The crank of a palletizing robot needs a weight at its rear end that gives at least 0.8 kN·m about the shoulder's axis when level. Measured from that axis and the robot's mid-plane, the crank ends in a flat face 695 mm out. In it are four M16 threads, 86 and 132 mm to the side, 44 mm below and 30 mm above the crank's line, and two 12 mm dowel holes 7 mm below that line, also 86 and 132 mm to the side. The crank swings from 15° below level to 115° above. At its lowest the weight must miss the turret's floor, a disc of 325 mm radius whose axis stands 270 mm behind the shoulder and whose top is 334 mm below it. As the robot turns, the weight must also miss the stop dog on its base, which reaches 331 mm from that same axis and up to 434 mm below the shoulder, even when the crank has run on into its buffer, 17° below level. The push link, which reaches 29 mm to each side of the mid-plane, folds down past the weight. Sixty a year, in a dusty hall.

Only mass and clearance matter, so this is a block of S235, flame cut from 200 mm plate. A casting would need a pattern for a shape that one cut gives.

It weighs about 107 kg with its middle 797 mm from the axis: 107 × 9.81 × 0.797 = 0.84 kN·m. Most of it hangs below the crank's line, which keeps it short to the rear. Its inner edge passes the turret's floor by about 38 mm at the lowest position, and the stop dog by 25. With the crank run on into its buffer, it still clears a leaning dog by about 10 mm. That is why the outline's inner corners 160 and 316 mm below the crank's line lie 696 and 724 mm from the axis: 20 mm further in they would add 6 kg, but the block would then strike the dog by about 10 mm. The block starts 50 mm from the mid-plane, so the push link passes it with 21 mm to spare.

The cut face is too rough to locate on, so a seat is milled where it meets the crank. Two dowels place it, and four M16 screws hold it. Their heads are sunk from the back to leave 135 mm under them, so screws of 160 mm do, and their long shanks keep tension well. Edges are rounded by 2 mm after cutting.

The block is far too heavy for hands. It has an M12 thread for a lifting eye, 25 mm deep in its top above its middle: 797 mm from the axis and 151 mm to the side. So it hangs level while it is brought onto its dowels. The flame-cut top is rough and slopes by a degree, so a spot face of 32 mm lets the eye's collar bear flat. The eye comes out once the four screws are tight.

The model, in build123d:

```python
"""Counterweight."""

import math
from typing import NamedTuple
from build123d import *

LEAD_IN = 1
WEIGHT_SEAT = 695
WEIGHT_NEAR = 50
WEIGHT_FAR = 250
WEIGHT_SCREWS = [(y, v) for y in (86, 132) for v in (-44, 30)]
WEIGHT_DOWELS = [(y, -7) for y in (86, 132)]
SCREWS = {3: (0.5, 2.5, 3.4, 5.5, 2.5), 4: (0.7, 3.3, 4.5, 7, 3), 6: (1, 5, 6.6, 10, 5), 8: (1.25, 6.8, 9, 13, 6),
          10: (1.5, 8.5, 11, 16, 8), 12: (1.75, 10.2, 13.5, 18, 10), 16: (2, 14, 17.5, 24, 14)}
DRILL_POINT = 118
X = Vector(1, 0, 0)
Z = Vector(0, 0, 1)


def side_plane(y):
    return Plane.XZ.offset(-y)


def tangent(a, b):
    """The line that leaves circle a and meets circle b, each (centre, signed radius): its two ends."""
    run = b[0] - a[0]
    out = run.normalized().rotate(Axis.Z, -math.degrees(math.acos((a[1] - b[1]) / run.length)))
    return a[0] + out * a[1], b[0] + out * b[1]


def outline(nodes, inset=0, spare=0):
    """A face of lines and arcs through nodes that run anticlockwise, drawn in by inset; its corners bear spare more."""
    spots = [(Vector(n[0], n[1]), n[2] if len(n) > 3 else 0) for n in nodes]
    ways = [(b - a).normalized() for a, b in map(tangent, spots, spots[1:] + spots[:1])]
    wheels = []
    for k, (node, (at, r)) in enumerate(zip(nodes, spots)):
        if not r:
            r = math.copysign(node[2], ways[k - 1].cross(ways[k]).Z)
            at = at + Z.cross(ways[k - 1] + ways[k]) * (r / (1 + ways[k - 1].dot(ways[k])))
        left = r - inset
        small = 2 + spare if r > 0 else -2
        if left / small < 1:
            at, left = at + Z.cross(ways[k - 1] + ways[k]) * ((small - left) / (1 + ways[k - 1].dot(ways[k]))), small
        wheels.append((at, left))
    lines, edges = list(map(tangent, wheels, wheels[1:] + wheels[:1])), []
    for k, (start, end) in enumerate(lines):
        edges += [Edge.make_tangent_arc(lines[k - 1][1], ways[k - 1], start), Edge.make_line(start, end)]
    return Face(Wire(edges))


def creases(solid, least=25):
    """The edges at which the surface breaks."""
    faces = {}
    for face in solid.faces():
        for edge in face.edges():
            faces.setdefault(edge, []).append(face)
    return [e for e, f in faces.items() if len(f) == 2 and f[0].normal_at(e @ 0.5).get_angle(f[1].normal_at(e @ 0.5)) > least]


def spun(section, at=Vector(), way=Z):
    """A half section of (radius, height) turned about way."""
    face = Face(Wire.make_polygon([(r, 0, h) for r, h in section]))
    return Plane(at, z_dir=way) * Solid.revolve(face, 360, Axis.Z)


def block(x, y, z):
    return Solid.make_box(abs(x[1] - x[0]), abs(y[1] - y[0]), abs(z[1] - z[0]), Plane((min(x), min(y), min(z))))


def prism(face, plane, length):
    return Solid.extrude(plane * face, plane.z_dir * length)


class Holes(NamedTuple):
    """Like holes: their mouths, the way into the metal, and (diameter, depth) from the mouth down."""
    kind: str
    at: list
    way: Vector
    steps: tuple
    blind: bool = False
    fine: float = 0

    @property
    def pitch(self):
        return self.fine or SCREWS[self.steps[0][0]][0]

    def solids(self):
        section, top = [(0, 0)], 0
        for d, depth in self.steps:
            section += [(d / 2, top, LEAD_IN) if self.kind == "bored" and not top else (d / 2, top), (d / 2, depth)]
            top = depth
        if self.kind == "bored":
            section[1:2] = [(section[1][0] + LEAD_IN, 0), (section[1][0], LEAD_IN)]
        tool = spun([*section, (0, top + self.blind * d / 2 / math.tan(math.radians(DRILL_POINT / 2)))])
        return [Plane(at, z_dir=self.way) * tool for at in self.at]


def clearance(at, way, m, depth, sunk=0):
    head = ((SCREWS[m][3] + (1 if m < 8 else 2), sunk),) if sunk else ()
    return Holes("drilled", at, way, (*head, (SCREWS[m][2], depth)))


def tapped(at, way, m, depth, through=False):
    pitch, core = SCREWS[m][:2]
    return Holes("tapped", at, way, ((m, depth),) if through else ((m, depth), (core, depth + math.ceil(3 * pitch))), not through)


def reamed(at, way, d, depth, through=False):
    return Holes("reamed", at, way, ((d, depth),), not through)


def machine(*features):
    """Cuts holes into the part that is being built."""
    add([s for f in features for s in f.solids()], mode=Mode.SUBTRACT)


# The inner edge clears a leaning stop dog even when the crank has run on into its buffer
WEIGHT_OUTLINE = [(WEIGHT_SEAT - 3, 59, 8), (WEIGHT_SEAT - 3, -76, 100), (696, -160, 400), (724, -316, 60), (838, -320, 80), (908, -150, 300), (926, 54, 100)]
WEIGHT_EDGE = 2   # fettled after flame cutting
WEIGHT_GRIP, WEIGHT_LAND = 135, (-76, 64)   # under the screws' heads; the milled seat
WEIGHT_EYE, EYE_SEAT_D = Vector(797, 151, 55), 32   # the lifting eye's thread, above the block's middle; the spot face under its collar
WEIGHT_HOLES = [clearance([Vector(WEIGHT_SEAT + 235, y, v) for y, v in WEIGHT_SCREWS], -X, 16, 235, 235 - WEIGHT_GRIP),
                reamed([Vector(WEIGHT_SEAT, y, v) for y, v in WEIGHT_DOWELS], X, 12, 22),
                Holes("drilled", [WEIGHT_EYE + Z * 4], -Z, ((EYE_SEAT_D, 4),)), tapped([WEIGHT_EYE], -Z, 12, 25)]

with BuildPart() as weight:
    add(prism(outline(WEIGHT_OUTLINE), side_plane(WEIGHT_FAR), WEIGHT_FAR - WEIGHT_NEAR))
    fillet(creases(weight.part), WEIGHT_EDGE)
    add(block((WEIGHT_SEAT - 40, WEIGHT_SEAT), (0, 300), WEIGHT_LAND), mode=Mode.SUBTRACT)
    machine(*WEIGHT_HOLES)

result = weight.part
```
